This is the back of a small motor starter's drawer, and it carries all the plug-in contacts. x is from the bay's middle, z from the bay's floor level.

The tray is open between x -114 and 123, above z 5. Its rear edge is the wall's outer face. To be mounted:

- incoming contact block, body 122.4 x 32.4, middle at -45, 45; outgoing one the same but upright, at 88, 100. Each hooks on by a 2 mm slide and takes a screw 24 from its middle
- control plug, tail 18 x 84, at 44, 100
- earth contact at 29, 165, two rivets 14 apart
- a leaf catch on top, at x 0

A shelf's lip at z 188 must pass over the wall. A steel key, 3 x 20, enters at -45, 163. In a feeder's bay it stands at -85, 163 and must stop the drawer. Plugging in takes about 150 N, still to be tested. 2,000 a year.

Contacts that plug in together need one rigid plate to sit on. I cut it from 1.5 mm galvanised steel and fold all four edges 18 forward. The flanges stiffen the plate against the 150 N push and give faces for welding it into the tray.

The top lies at z 184, 4 under the shelf's lip, and its flange has a rivet hole for the catch.

Both contact blocks get windows of 123 x 35: the body plus the 2 mm that it slides to hook on. A 3.3 pilot hole beside each takes the screw. The control plug's window is 18.4 x 84.4, and 18 mm of steel remains between it and each neighbouring window.

The key's slot is 7 x 24, which leaves 2 all round. At -85, 163 the sheet stays whole, so a feeder bay's key meets steel and the drawer can't go in.

CAD program (CadQuery, mm):

```python
"""Half starter rear wall. Its slot takes the coding key of its own kind of bay only."""

import cadquery as cq

SHEET = 1.5
PILOT = 3.3
RIVET_HOLE = 4.1
HALF_PE = (29, 165)
TRAY_D = 370
TRAY_Z = 3.5
FLOOR = TRAY_Z + SHEET
REAR_DROP, REAR_FLANGE, CATCH_RIVET_Y = 16, 18, 359
EARTH_JAW_RIVETS = ((0, -7), (0, 7))
JAW_Z = 45
BLOCK_SCREW = (0, -24)
HOOK_LAP = 2
KEY_T = 3
KEY_W = 20
KEY_PLAY = 2
HALF_KEY_Z = 163

height, left, right = 200, -115.5, 124.5
inlet, outlet = (-45, JAW_Z), (88, 100)
plug, leaf = (44, 100), 0
key = (-45, HALF_KEY_Z)


def block(x0, x1, y1, z0, z1, bends, r):
    """A block from the flanges' edge to y1, with its bends rounded."""
    y0 = TRAY_D - REAR_FLANGE
    return (
        cq.Workplane("XY", origin=(x0, y0, z0))
        .box(x1 - x0, y1 - y0, z1 - z0, centered=False)
        .edges(bends)
        .fillet(r)
    )


def opening(w, h, at, r):
    """A rounded rectangle through the rear sheet."""
    return (
        cq.Workplane("XZ", origin=(0, TRAY_D, 0))
        .center(*at)
        .rect(w, h)
        .extrude(SHEET)
        .edges("|Y")
        .fillet(r)
    )


top, inner = height - REAR_DROP, TRAY_D - SHEET
x0, x1 = left + SHEET, right - SHEET
bend = 2 * SHEET

# An upright sheet with four flanges and open corners
sides = block(x0, x1, TRAY_D, FLOOR + bend, top - bend, "|Z and >Y", bend).cut(
    block(x0 + SHEET, x1 - SHEET, inner, FLOOR + bend, top - bend, "|Z and >Y", SHEET)
)
ends = block(x0 + bend, x1 - bend, TRAY_D, FLOOR, top, "|X and >Y", bend).cut(
    block(x0 + bend, x1 - bend, inner, FLOOR + SHEET, top - SHEET, "|X and >Y", SHEET)
)
wall = sides.union(ends)

# Jaw blocks: the inlet lies flat, the outlet stands upright
wall = wall.cut(opening(123, 33 + HOOK_LAP, (inlet[0], inlet[1] + HOOK_LAP / 2), 1))
wall = wall.cut(opening(33 + HOOK_LAP, 123, (outlet[0] + HOOK_LAP / 2, outlet[1]), 1))
screws = [
    (inlet[0] + BLOCK_SCREW[0], inlet[1] - BLOCK_SCREW[1]),
    (outlet[0] - BLOCK_SCREW[1], outlet[1] - BLOCK_SCREW[0]),
]
wall = wall.cut(
    cq.Workplane("XZ", origin=(0, TRAY_D, 0)).pushPoints(screws).circle(PILOT / 2).extrude(SHEET)
)

# Plug
wall = wall.cut(
    cq.Workplane("XZ", origin=(0, TRAY_D, 0)).center(*plug).rect(18.4, 84.4).extrude(SHEET)
)

# Catch rivet in the top flange
wall = wall.cut(
    cq.Workplane("XY", origin=(leaf, CATCH_RIVET_Y, top - SHEET)).circle(RIVET_HOLE / 2).extrude(SHEET)
)

# Earth jaw rivets
wall = wall.cut(
    cq.Workplane("XZ", origin=(0, TRAY_D, 0))
    .center(*HALF_PE)
    .pushPoints(EARTH_JAW_RIVETS)
    .circle(RIVET_HOLE / 2)
    .extrude(SHEET)
)

# Coding key
wall = wall.cut(opening(KEY_T + 2 * KEY_PLAY, KEY_W + 2 * KEY_PLAY, key, 1))

result = wall
```
